This small gear passes torque from a worm wheel to the output wheel in the disc drive of a window cleaning robot, turning at about 300 rpm both ways on a fixed, hardened 4 mm pin. From its lower end, the worm wheel's 6 mm thick body surrounds it from z = 0 to 6 mm and must turn with it, and the output wheel meets it from z = 6.8 to 14.8 mm: 54 teeth, module 1, 20° pressure angle, profile shift -0.4, centres 32.5 mm apart. The cover leaves room up to z = 15.15 mm; the output wheel's peak torque is 2.2 N m, there is grease but no later servicing, and the yearly need is 100,000.

The centre distance leaves 65 - 54 = 11 teeth. So few teeth would be undercut at 20°, so the profile is shifted outward by 0.4, which matches the wheel's -0.4.

The peak load on a tooth is 2.2 / 0.027 = 81 N over an 8 mm face. I estimate 30 MPa at the root, which suits bronze. The same teeth run the full 15 mm length, so the worm wheel can grip them in its lower 6 mm and no key is needed.

With no servicing, the gear should be its own bearing. Sintered bronze holds oil in its pores. The bore is sized to 4.03 mm and runs on the pin over the whole length. The output wheel's tooth force is about 87 N, and the worm pushes on the worm wheel, at a radius of 16.5 mm, with about 29 N more. Even if both pull the same way, 116 N spread over 4 x 15 mm is only 1.9 MPa. A small chamfer at the lower end of the bore helps it onto the pin.

A straight toothed bar with one bore presses well from powder, and at 100,000 a year that saves cutting every tooth.

The part in CadQuery (millimetres):

```python
"""Pinion. Sintered and soaked in oil, it is its own bearing on the hardened pin; at 2.2 N m on the disc its teeth bear 30 MPa."""

import math
import cadquery as cq

PRESSURE, BACKLASH = 20, 0.12
MODULE = 1
PINION_TEETH = 11
SHIFT = 0.4
PINION_L = 15
PINION_BORE = 4.03


def gear_outline(module, teeth, shift=0.0, thinner=BACKLASH / 2):
    """Involute teeth with round roots, the first one on +x."""
    angle, pitch = math.radians(PRESSURE), module * teeth / 2
    base, root, tip = pitch * math.cos(angle), pitch + module * (shift - 1.25), pitch + module * (shift + 1)

    def involute(a):
        return math.tan(a) - a

    def half(r):
        return (
            (math.pi / 2 + 2 * shift * math.tan(angle)) / teeth
            - thinner / (2 * pitch)
            + involute(angle)
            - involute(math.acos(base / r))
        )

    def at(r, a):
        return (r * math.cos(a), r * math.sin(a))

    foot = max(base, root + 0.25 * module)
    radii = [foot + (tip - foot) * share for share in (0, 0.1, 0.35, 0.65, 1)]
    outline = cq.Workplane("XY").moveTo(*at(foot, -half(foot)))
    for k in range(teeth):
        a, b = (2 * math.pi * j / teeth for j in (k, k + 1))
        rise, fall = [at(r, a - half(r)) for r in radii], [at(r, a + half(r)) for r in radii[::-1]]
        outline = (
            outline
            .threePointArc(rise[1], rise[2])
            .threePointArc(rise[3], rise[4])
            .lineTo(*fall[0])
            .threePointArc(fall[1], fall[2])
            .threePointArc(fall[3], fall[4])
            .threePointArc(at(root, (a + b) / 2), at(foot, b - half(foot)))
        )
    return outline.close()


pinion = (
    gear_outline(MODULE, PINION_TEETH, SHIFT)
    .extrude(PINION_L)
    .faces(">Z")
    .workplane(origin=(0, 0, 0))
    .hole(PINION_BORE)
)
pinion = pinion.faces("<Z").edges(cq.selectors.NearestToPointSelector((0, 0, 0))).chamfer(0.25)

result = pinion
```
